- Function: carries a servo motor's torque into the three crank gears of a robot's shoulder reducer, and gives the oil seal between them its running surface.
- Datum: the collar of the motor shaft, with distances toward the reducer.
- Shaft: 22 mm, 24 long, with a 6 x 6 x 20 key starting at 2, and an M6 thread in its end.
- Lip seal 40 x 62 x 7, from 5 to 12. The wall round it has a bore of 46.
- Crank gears: module 1, 54 teeth, 36 mm off the axis, from 46 to 54.5. The ratio needs 18 teeth here.
- 26 N m at peak, up to 3,430 rpm, in grease. No grease may creep along the shaft to the motor.
- The shop's hob is 40 mm across.
- 400 pieces a year.

One piece does three jobs: sleeve, seal track and pinion. Each crank gear takes 26 / 3 / 0.009 = 963 N. Over 8.5 mm of shared face that is 113 MPa, or about 330 with the form factor of 18 teeth. Hence 16MnCr5, hobbed and case hardened, with bore and seal track ground afterwards.

The sleeve is 40 across to 26, under the seal. The teeth run from 45 to 55, a little past the crank gears at both ends. Between them, past a short step of 28, lies a neck of 15. A 40 mm hob at the end of its cut reaches 18.4 back at the sleeve's radius, and 19 is free. Torsion in the neck is only 41 MPa.

The 22 bore is blind at 25, so a broach can't pass and the keyway is milled. Its rounded corners lie deeper than the key. Only a 6.6 hole goes on through the pinion, for an axial M6 screw with a sealing ring.

The model, in FreeCAD:

```python
"""J2 input gear."""

import math
import FreeCAD as App
import Part
from FreeCAD import Vector

LEAD = 0.5  # lead-in chamfer of seats, spigots and shaft ends
CLEAR = {6: 6.6}


def polar(r, angle):
    return r * math.cos(math.radians(angle)), r * math.sin(math.radians(angle))


SHAFT = 22  # diameter of the motor shaft
KEY = 6  # width (DIN 6885 A)
KEY_DEPTH = {6: (3.5, 2.8)}  # DIN 6885: in the shaft, in the hub
PRESSURE_ANGLE, BACKLASH = 20, 0.06  # backlash x module, off each gear


def flank(module, teeth):
    """Radius and half angle of an involute tooth, from root to tip."""
    pitch, involute = module * teeth / 2, lambda a: math.tan(a) - a
    base, root, tip = pitch * math.cos(math.radians(PRESSURE_ANGLE)), pitch - 1.25 * module, pitch + module
    half = lambda r: math.degrees((math.pi / 2 - BACKLASH) / teeth + involute(math.radians(PRESSURE_ANGLE)) - involute(math.acos(min(base / r, 1))))
    radii = [root] * (root < base) + [max(base, root), pitch, tip]
    return [(r, half(r)) for r in radii]


def hobbed(blank, module, teeth, low, high):
    """Cuts the tooth gaps into a blank; a tooth stands on +x."""
    points = [polar(r, 180 / teeth - a) for r, a in flank(module, teeth)]
    side = [Vector(x, y, low) for x, y in points]
    other = [Vector(x, -y, low) for x, y in points]
    out = Vector(module, 0, 0)
    edges = [Part.Arc(*side[-3:]).toShape()]
    edges += Part.makePolygon([side[-1], side[-1] + out, other[-1] + out, other[-1]]).Edges
    edges += [Part.Arc(other[-1], other[-2], other[-3]).toShape()]
    edges += Part.makePolygon(other[-3::-1] + side[:-2]).Edges
    gap = Part.Face(Part.Wire(edges)).extrude(Vector(0, 0, high - low))
    return blank.cut([gap.rotated(Vector(0, 0, 0), Vector(0, 0, 1), (180 + 360 * k) / teeth) for k in range(teeth)])


INPUT_MODULE = 1
INPUT_TEETH = 18
SEAL = 40  # shaft diameter under the seal
INPUT_SLEEVE, INPUT_NECK, INPUT_END, INPUT_KEYWAY = 26, 45, 55, 23


def input_gear_blank():
    sleeve, tip, bore, hole = SEAL / 2, INPUT_MODULE * (INPUT_TEETH + 2) / 2, SHAFT / 2, CLEAR[6] / 2
    profile = [
        (sleeve - LEAD, 0), (sleeve, LEAD), (sleeve, INPUT_SLEEVE - LEAD), (sleeve - LEAD, INPUT_SLEEVE),
        (14, INPUT_SLEEVE), (14, 29 - LEAD), (14 - LEAD, 29),
        (7.5, 29), (7.5, INPUT_NECK),
        (tip - LEAD, INPUT_NECK), (tip, INPUT_NECK + LEAD), (tip, INPUT_END - LEAD), (tip - LEAD, INPUT_END),
        (hole, INPUT_END), (hole, 25),
        (bore, 25), (bore, LEAD), (bore + LEAD, 0),
    ]
    # drawn on +y, where the seam falls into a tooth gap
    wire = Part.makePolygon([Vector(0, r, z) for r, z in profile + profile[:1]])
    return Part.Face(wire).revolve(Vector(0, 0, 0), Vector(0, 0, 1), 360)


def input_keyway():
    length = SHAFT / 2 + KEY_DEPTH[KEY][1] + 2.4
    slot = Part.makeBox(length, KEY, INPUT_KEYWAY, Vector(0, -KEY / 2, 0))
    corners = [e for e in slot.Edges if abs(e.CenterOfMass.x - length) < 1e-6 and abs(e.CenterOfMass.z - INPUT_KEYWAY / 2) < 1e-6]
    return slot.makeFillet(2.6, corners)


gear = hobbed(input_gear_blank(), INPUT_MODULE, INPUT_TEETH, INPUT_NECK, INPUT_END)
gear = gear.cut(input_keyway())

result = gear
Part.show(result)
```
